The outer side of a wheelchair's arm is an open aluminium channel with cables in it. I'd like a cover that closes it and looks good, since it is the first thing people see.

The channel is a long slot shape: end centres 330 mm apart, 102 mm wide inside, with a flat rim 5 mm wide before its outer chamfer. From the arm's back face, the rim is at 25 mm and the floor at 6 mm. The floor has 4.5 mm holes on the centre line, at 95, 175 and 255 mm from the pivot. Screws come through them from behind, so none show. Round the pivot, a bolt head and cables rise to 31.5 mm. Nothing may stand beyond 40 mm.

It will get knocks from door frames and a wipe with disinfectant. The same cover should fit left and right arms. 120 a year.

By number alone, 120 a year hardly calls for a mould. I still mould it, in PC-ABS, because the cover needs a closed, smooth surface that wipes clean, and because one symmetrical shape serves both arms.

It is a shallow pillow, 437 × 107 mm, with a wall of 2.5 mm at the top and at the edge. If the ellipse inside started level with the outer one and were just 2.5 mm smaller each way, the wall would thin to 1.6 mm all round the shoulder, 4 to 5 mm in from the side, just where door frames knock. So it starts 1.8 mm lower and is as much taller, which keeps 2.5 mm across the top and gives up to 3.0 mm at the shoulder. The edge lands on the flat of the channel's rim. The top rises to 35 mm in a quarter ellipse, so a door frame slides off it, and the mould opens straight. Inside, the ceiling is at 32.5 mm, 1 mm above the cables at the pivot.

Three bosses reach 26.5 mm down to the channel's floor, where tapping screws pull them tight. They taper from 8.2 to 7.6 mm, and to leave the mould they must be thickest at the root: the boss wall is 2.6 mm there, as thick as the skin, where 1.5 mm would be right. Cored only up to the ceiling, the root would hold a ball of plastic 3.2 mm across, which sinks as it cools and marks the visible face. So the core runs 0.75 mm past the ceiling, and a ring groove round each root is as deep and 2 mm wide. The ball is then 2.7 mm, the same as a 1.5 mm boss wall would give under a plain ceiling. This limits sink marks but doesn't prevent them. The skin is down to 1.7 mm over the grooves, but only in a narrow ring that the boss props up.

The model, in CadQuery:

```python
"""Arm cover."""

import cadquery as cq

PILOT = {2.9: 2.3, 3.5: 2.8, 4.2: 3.3, 4.8: 3.8}  # for tapping screws
ARM_LENGTH = 330
ARM_T = 25
ARM_FLOOR = 6
ARM_COVER_W, ARM_COVER_T, ARM_COVER_WALL, ARM_COVER_SCREWS = 107, 10, 2.5, (95, 175, 255)


def pillow(inset):
    """The arm cover's outside or, with a wall as inset, the room in it: a quarter ellipse run round the arm's middle line."""
    half, brow = ARM_COVER_W / 2 - inset, ARM_T + (0.2 if inset else 2)  # the room's ellipse starts lower, which keeps the shoulder thick
    side = (
        cq.Workplane("YZ")
        .moveTo(0, brow)
        .lineTo(half, brow)
        .ellipseArc(half, ARM_T + ARM_COVER_T - inset - brow, 0, 90)
        .close()
        .extrude(ARM_LENGTH)
        .faces("<X")
        .wires()
        .toPending()
        .revolve(180, (0, 0), (0, 1))
    )
    middle = ARM_LENGTH / 2
    return (
        cq.Workplane("XY", origin=(middle, 0, ARM_T))
        .slot2D(ARM_LENGTH + 2 * half, 2 * half)
        .extrude(brow - ARM_T)
        .union(side)
        .union(side.rotate((middle, 0, 0), (middle, 0, 1), 180))
    )


def make_arm_cover():
    ceiling = ARM_T + ARM_COVER_T - ARM_COVER_WALL
    root = ceiling + 0.75  # the bosses' cores and grooves end in the skin, against sink marks

    # cored bosses, each in a ring groove
    screws = cq.Workplane("XY", origin=(0, 0, ARM_FLOOR)).pushPoints([(x, 0) for x in ARM_COVER_SCREWS])
    boss = cq.Solid.makeCone(3.8, 4.1, root + 0.5 - ARM_FLOOR)
    core = cq.Solid.makeCone(PILOT[4.2] / 2 + 0.1, PILOT[4.2] / 2 - 0.15, root - ARM_FLOOR)
    return (
        pillow(0)
        .cut(pillow(ARM_COVER_WALL))
        .cut(screws.circle(6.1).extrude(root - ARM_FLOOR))
        .union(screws.eachpoint(lambda loc: boss.moved(loc), True))
        .cut(screws.eachpoint(lambda loc: core.moved(loc), True))
    )


result = make_arm_cover()
```
